Behind the shelves of a cell-culture chamber, a rear wall separates near-saturated air at up to 55 °C from the warm water of the surrounding tank, and it is wiped with 70% ethanol. It continues a wrap of 1.2 mm sheet, 541 x 681 mm inside with 25 mm corners, whose rear edge is 478 mm behind the front panel, and the finished chamber is 498 mm deep; from the chamber's middle, a 31.75 mm access tube passes at x = -190, z = 240, and two upright ties at x = ±90, from z = -300 to 140, join the wall to the tank's back, 24 mm behind. The water's head is 723 mm at the chamber's floor, or 7.1 kPa, and 3,000 walls are made a year.

Cultures need a chamber without sharp corners, so the back is a shallow dish with a 15 mm cove all round. Folding cannot round the floor and the corners together, so I draw it from 1.2 mm stainless 304, then polish and passivate it. At 20 mm deep, with 25 mm corners, it takes one draw, and 3,000 a year can carry the tool.

The 20 mm fills the distance from the wrap's edge to the full depth. It leaves 5 mm of straight wall beyond the cove, so the weld lies on a plain surface that can be ground and polished, not in the corner. The rim has the wrap's inside size and thickness, so the two meet edge to edge.

Between a tie and the side wall about 180 mm is free. The water there gives 0.0071 x 180² / (2 x 1.2²) = 80 MPa, well under the yield of 304. The tube's hole is 31.85 mm, close enough to weld.

CAD program (OpenSCAD, mm):

```openscad
// Chamber back, lying on its rim. The origin is on the chamber's middle line, at the
// wrap's rear edge; z runs to the rear and y runs down, so the brief's z is -y here.

$fn = 96;

T = 1.2;
CHAMBER_W = 541;
CHAMBER_H = 681;
COVE = 25;
BACK_DISH = 20;
BACK_COVE = 15;
ACCESS = [-190, 240];
ACCESS_D = 31.75;

eps = 0.1;

// One upright corner, its top edge rounded over.
module corner(r, top, cove, base) {
    rotate_extrude()
        polygon(concat(
            [[0, base], [r, base]],
            [for (a = [0 : 3.75 : 90])
                [r - cove + cove * cos(a), top - cove + cove * sin(a)]],
            [[0, top]]
        ));
}

module back_plug(grow = 0, base = 0) {
    hull()
        for (x = [-1, 1], y = [-1, 1])
            translate([x * (CHAMBER_W / 2 - COVE), y * (CHAMBER_H / 2 - COVE), 0])
                corner(COVE + grow, BACK_DISH + grow, BACK_COVE + grow, base);
}

difference() {
    back_plug(T);
    back_plug(base = -eps);
    translate([ACCESS[0], -ACCESS[1], BACK_DISH - 3])
        cylinder(d = ACCESS_D + 0.1, h = 6);
}
```
